A half turn of a small lever raises a probe station's chuck by 4 mm. This shaft joins the lever to the chuck's quill. Distances in mm inward from the pedestal's outer face, along a horizontal bore 10 across.

- Quill: vertical, 14 across, its axis at 22. Its flat foot rests on an unhardened ISO 2338 dowel, 3 x 12, which this shaft carries. The dowel is fitted before the shaft goes into the bore.
- Lever: 25 long, with a knurled seat 4 across and 10 long, 4 outside the face. It swings 194° over the top and rests 7° below horizontal at each end.
- Keeper: a fixed upright pin, 2.5 across, at 3.5. Its axis is 5 to the side of the bore's, and it must hold the shaft in.
- Load: chuck 3 N, return spring up to 6 N, and a 10 N press on the raised chuck, which must not bring it down.
- Quantity: 60 a year.

A lift of 4 mm in half a turn needs a throw of 2 mm, so the dowel sits 2 mm off the shaft's axis. This offset is square to the lever. When the lever rests 7° below horizontal, the dowel is 7° past its top, and the lift is 4 × cos 7° = 3.97 mm. A 10 N press then turns the shaft further against its stop, with 10 × 2 × sin 7° = 2.4 N·mm. Raising takes at most 9 × 2 = 18 N·mm, or 0.7 N at the lever's end.

The shaft is turned from stainless 303, with a journal of 9.97 mm. The dowel reaches 3.5 mm from the axis, within the journal's radius, so both pass through the bore together, and 1.5 mm of wall remains outside it. The journal ends at 14.7 mm, 0.3 mm short of the quill.

A groove 2.6 mm wide runs round the shaft and takes in the keeper, which stops the shaft from sliding out but lets it turn. The head outside is 12 mm across and gives the lever's seat its full 10 mm.

The model, in OpenSCAD:

```openscad
// Lift shaft. Along z from the pedestal's face inward; the lever points to -x and the pin stands at +y.

$fn = 96;
eps = 0.01;

function both(size, middle = 0) = [middle - size / 2, middle + size / 2];

RUN = 0.03;  // off a running shaft
PRESS = 0.02;  // on a pressed shaft
GAP = 0.3;  // between the journal's end and the quill
SMALL_PIN_D = 2.5;  // ISO 2338
FLANGE_W = 44;
LIFT = 4;
CAM_D = 10;
CAM_KEEPER_X = -18.5;
CAM_HEAD_D = 12;
CAM_HEAD_L = 8;
CAM_PIN_D = 3;
CAM_PIN_DEPTH = 6;
KEEPER_GROOVE = both(SMALL_PIN_D + 0.1, FLANGE_W / 2 + CAM_KEEPER_X);
LIFT_LEVER_X = -26;
LIFT_SEAT_D = 4;
QUILL_D = 14;
CAM_END = (FLANGE_W - QUILL_D) / 2 - GAP;

r = (CAM_D - RUN) / 2;
head = CAM_HEAD_D / 2;
outer = KEEPER_GROOVE[0];
inner = KEEPER_GROOVE[1];
neck = r - SMALL_PIN_D / 2 - 0.1;

// Revolves corners [r, z] about z.
module turned(profile) {
    rotate_extrude() polygon(profile);
}

// Reamed under size, for pressed ISO 2338 dowels.
module pin_seat(d, depth) {
    translate([0, 0, -depth]) cylinder(d = d - PRESS, h = depth + eps);
}

module shaft() {
    difference() {
        turned([
            [0, -CAM_HEAD_L], [head - 0.5, -CAM_HEAD_L], [head, 0.5 - CAM_HEAD_L], [head, -0.1], [r, -0.1],
            [r, outer], [neck, outer], [neck, inner], [r, inner], [r, CAM_END - 0.4], [r - 0.4, CAM_END], [0, CAM_END]
        ]);
        translate([0, LIFT / 2, CAM_END]) pin_seat(CAM_PIN_D, CAM_PIN_DEPTH);
        translate([0, 0, FLANGE_W / 2 + LIFT_LEVER_X])
            rotate([0, 90, 0])
                cylinder(d = LIFT_SEAT_D, h = CAM_HEAD_D + 2 * eps, center = true);
    }
}

shaft();
```
